- First driving gear in the gearbox of a small battery toy.
- Sits on a motor's knurled 2 mm steel shaft. Along the shaft, from the toy's middle plane, the motor's face is at z = 9.8, its 6 mm nose ends at 11.4, and a 7.2 mm round recess in the case closes at 15.1.
- Drives a nylon wheel of 36 teeth, module 0.5, 20° pressure angle, profile shift −0.3, at 11.5 mm between centres for a ratio of 3.6. The wheel's teeth run from z = 12.1 to 14.4, and it floats 0.2 mm each way.
- 7,500 rpm, 1 mN m running, 3.6 mN m stalled; greased.
- The assembly line only pushes it on.
- 200,000 a year.

A ratio of 3.6 against 36 teeth asks for 10. So few teeth are undercut at the root when cut to standard form, so the profile is shifted outward by 0.3, which matches the wheel's −0.3 and keeps the centres at 11.5 mm.

The load is small: 0.0036/0.0025 = 1.4 N at stall, or about 4 MPa at the tooth root. What matters is grip and quiet running. Injection moulded acetal slides well on nylon and springs enough for a press fit. The bore is 1.95 mm on the 2 mm shaft, and 0.95 mm of wall remains below the tooth gaps.

It runs from z = 11.9 to 14.7. That covers the wheel at both ends of its float and stays clear of the motor's nose and the recess. The tips are 6.3 mm across, so if it creeps along the shaft, the floor of the recess stops it after 0.4 mm.

The part in CadQuery (millimetres):

```python
"""Pinion."""

import math
import cadquery as cq

PRESS = 0.05
MODULE = 0.5
PINION_TEETH = 10
SHIFT, DEDENDUM = 0.3, 1.45  # the backlash comes off the wheels; contact ratio 1.17 with all play taken up
PINION_Z = (11.9, 14.7)
MOTOR_SHAFT = 2


def polar(far, angle):
    return far * math.cos(math.radians(angle)), far * math.sin(math.radians(angle))


def gear_sketch(plane, teeth, shift):
    """Involute teeth at 20 degrees, one of them on X."""
    pitch_r, press = MODULE * teeth / 2, math.radians(20)
    base_r, root_r, tip_r = pitch_r * math.cos(press), pitch_r + MODULE * (shift - DEDENDUM), pitch_r + MODULE * (shift + 1)

    def half_tooth(r):
        angle = math.acos(base_r / r)
        thick = MODULE * (math.pi / 2 + 2 * shift * math.tan(press))
        return math.degrees(thick / (2 * pitch_r) + math.tan(press) - press - math.tan(angle) + angle)

    middle_r = 0.55 * base_r + 0.45 * tip_r
    base, flank, tip = half_tooth(base_r), half_tooth(middle_r), half_tooth(tip_r)

    outline = plane.moveTo(*polar(root_r, base - 360 / teeth))
    for k in range(teeth):
        middle = 360 * k / teeth
        outline = (
            outline.lineTo(*polar(root_r, middle - base))
            .lineTo(*polar(base_r, middle - base))
            .threePointArc(polar(middle_r, middle - flank), polar(tip_r, middle - tip))
            .lineTo(*polar(tip_r, middle + tip))
            .threePointArc(polar(middle_r, middle + flank), polar(base_r, middle + base))
            .lineTo(*polar(root_r, middle + base))
        )
    return outline.close()


pinion = (
    gear_sketch(cq.Workplane("XY", origin=(0, 0, PINION_Z[0])), PINION_TEETH, SHIFT)
    .extrude(PINION_Z[1] - PINION_Z[0])
    .faces(">Z")
    .workplane(origin=(0, 0, 0))
    .hole(MOTOR_SHAFT - PRESS)
)

result = pinion
```
